A breaker pole carrying 30 A continuously needs a winding that leaves its iron plunger at rest at 300 A and pulls it in against a 1.4 N spring before 600 A. It goes round a 6.5 mm plastic tube inside a steel yoke that leaves 13.1 mm along the axis and 6.1 mm in front of it, and is open to the rear, where its two arms end 4.8 mm behind the axis. Both ends are welded to flat copper faces 8.4 mm behind the axis: measured from the yoke's lower inner face, the fixed contact's runs from 1.1 to 7.1 mm above and the line strap's from 6.9 to 12.9 mm below, each reaching 7.3 mm to either side of the axis; the whole pole may lose 4 W, and 300,000 windings a year are required.

The winding has to pull hard at a fault yet add little heat at 30 A, so I use few turns of thick wire. It is 2.5 mm enamelled copper, bent to 3.5 turns and stripped at both ends for welding. At 420 A it gives 3.5 x 420 = 1,470 ampere-turns. I estimate that the plunger moves near there; this is to be tested.

About 135 mm of wire has 1.75 x 10⁻⁵ x 135/4.9 = 0.48 mΩ, so it loses 0.43 W at 30 A.

The inside diameter is 6.7 mm, 0.1 mm clear of the tube all round. The outside radius of 5.85 mm leaves 0.25 mm to the yoke. A pitch of 2.7 mm keeps the turns 0.2 mm apart, and the winding is 12 mm high in the 13.1 mm space.

The half turn lets both ends leave rearward along their tangents, 4.6 mm to either side of the axis. They pass the yoke's open side, then turn down flat onto the two faces. The lower lead is 14 mm long and the upper 7.5 mm.

The part in FreeCAD (millimetres):

```python
"""Coil. Wound about Z; both leads run to the rear and turn down.

The rear is -Y. Z = 0 is the wire's centre where the lowest turn starts,
1.85 mm above the yoke's lower inner face.
"""

import math

import FreeCAD as App
import Part
from FreeCAD import Vector

STRAP_X = 23.5
STRAP_T = 1.2
STRAP_FACE = STRAP_X + STRAP_T / 2
COIL_X = 32.5
COIL_R = 4.6
COIL_WIRE = 2.5
COIL_PITCH = 2.7
COIL_TURNS = 3.5
COIL_BEND, COIL_LEADS = 3, (14, 7.5)
COIL_REACH = COIL_X - STRAP_FACE - COIL_WIRE / 2


def bent_line(start, knee, end, radius):
    """Edges from start to end, with the square corner at knee rounded."""
    u = (start - knee).normalize()
    v = (end - knee).normalize()
    a = knee + u * radius
    b = knee + v * radius
    middle = knee + (u + v) * (radius * (1 - math.sqrt(0.5)))
    return [
        Part.LineSegment(start, a).toShape(),
        Part.Arc(a, middle, b).toShape(),
        Part.LineSegment(b, end).toShape(),
    ]


turns = Part.makeHelix(COIL_PITCH, COIL_TURNS * COIL_PITCH, COIL_R)
first, last = [v.Point for v in turns.Vertexes]

knee = first - Vector(0, COIL_REACH, 0)
foot = knee - Vector(0, 0, COIL_LEADS[0])
edges = bent_line(foot, knee, first, COIL_BEND) + turns.Edges

knee = last - Vector(0, COIL_REACH, 0)
edges += bent_line(last, knee, knee - Vector(0, 0, COIL_LEADS[1]), COIL_BEND)

path = Part.Wire(edges)
profile = Part.Wire(Part.makeCircle(COIL_WIRE / 2, foot, Vector(0, 0, 1)))

result = path.makePipeShell([profile], True, True)
Part.show(result)
```
